A small router's base has two upright end plates, 15 thick and 400 wide, whose outer faces are 520 mm apart; this part ties them along the left and carries two limit switches and a cable chain's tray. Measured from the front face, the centre line and the plates' underside: an M4 screw (195 out) and a rubber foot's M6 stud (175 out) enter each plate from below, 7.5 from its outer face; the switches, 6.4 thick, lie flat with their middles 199.8 out, each on two M2 screws at heights 10.25 and 19.75, 48.9 and 471.1 along, and need 1.5 mm of adjustment each way lengthwise; the tray bolts on outside with M4 at 100, 260 and 420, height 30. A moving upright passes at height 40 and a moving block at height 7, up to 194 out; the 3 mm pin on the block that trips the switches, at height 21, reaches 201 out. The tray's load is about 10 N, in dust; 800 a year.

The part needs a floor under the end plates and a wall for the switches, and stock angle gives both. I take 40 x 40 x 2 in 6063, sawn to 520 and drilled in a jig.

The switches' middles at 199.8 put the wall's inner face at 203, so the heel is at 205. The floor then reaches in to 165, 10 mm past the foot's stud, and the foot's load passes straight through it into the end plate. The wall ends at height 38, 2 mm below the passing upright, and the floor lies wholly below the moving block, whose pin passes 2 mm inside the wall.

The 10 N of the tray hardly load a 2 mm wall. The four switch holes are milled as slots, 2.5 wide and 5.5 long, which gives each M2 screw its 1.5 mm either way. The tray's three holes are plain 4.5 mm, as are the two for the end plates' screws; the feet get 6.6.

The model, in OpenSCAD:

```openscad
// Left side member. X points inward, Y to the rear, Z up. The origin is on the heel at mid-length:
// 205 out from the centre line, 260 behind the front face and 2 below the end plates' underside.
// TRAY_SCREW_Z and Y_DOG_Z are heights over the bench, which lies 20 below that underside.

$fn = 96;

BASE_L = 520;
PLATE_T = 15;
FOOT_H = 18;
FOOT_X = 175;
ANGLE_W = 40; ANGLE_T = 2; SIDE_X = 205;  // side members and chain trays
SIDE_SCREW_X = 195;
TRAY_SCREW_YS = [100, 260, 420]; TRAY_SCREW_Z = 50;
Y_TRAVEL = 402;
Y_DOG_Z = 41;
SWITCH_PITCH = 9.5;
SWITCH_SLOT_W = 2.5; SWITCH_SET = 3;  // each switch is set in its slots to open 0.4 before the moving block meets its rubber stop
DOG_ALONG = 6; DOG_ABOVE = 10.1;  // from the middle of a switch's two screws to the moving block's pin at the end of travel: upward, and lengthwise
CLEAR_4 = 4.5; CLEAR_6 = 6.6;  // clearance holes for M4 and M6
SIDES = [-1, 1];
eps = 0.1;

// An equal angle along Y, its heel on the axis.
module angle(leg, length) {
    rotate([90, 0, 0])
        linear_extrude(length, center = true)
            polygon([[0, 0], [leg, 0], [leg, ANGLE_T], [ANGLE_T, ANGLE_T], [ANGLE_T, leg], [0, leg]]);
}

// A hole up through the flat leg.
module base_hole(d, x, y) {
    translate([x, y, -eps])
        cylinder(d = d, h = ANGLE_T + 2 * eps);
}

// Cuts a profile, drawn with x along Y and y along Z, through the upright leg.
module through_side(y, z) {
    translate([-eps, y, z])
        rotate([90, 0, 90])
            linear_extrude(ANGLE_T + 2 * eps)
                children();
}

module switch_slot(length = SWITCH_SET, width = SWITCH_SLOT_W) {
    hull()
        for (s = SIDES)
            translate([s * length / 2, 0])
                circle(d = width);
}

// The holes that the left side member and the chain tray share.
module tray_joint() {
    for (y = TRAY_SCREW_YS)
        through_side(y - BASE_L / 2, TRAY_SCREW_Z - FOOT_H)
            circle(d = CLEAR_4);

    for (end = SIDES, s = SIDES)
        through_side(end * (Y_TRAVEL / 2 + DOG_ABOVE),
                     Y_DOG_Z - DOG_ALONG - FOOT_H + s * SWITCH_PITCH / 2)
            switch_slot();
}

difference() {
    angle(ANGLE_W, BASE_L);

    for (s = SIDES) {
        base_hole(CLEAR_6, SIDE_X - FOOT_X, s * (BASE_L - PLATE_T) / 2);
        base_hole(CLEAR_4, SIDE_X - SIDE_SCREW_X, s * (BASE_L - PLATE_T) / 2);
    }

    tray_joint();
}
```
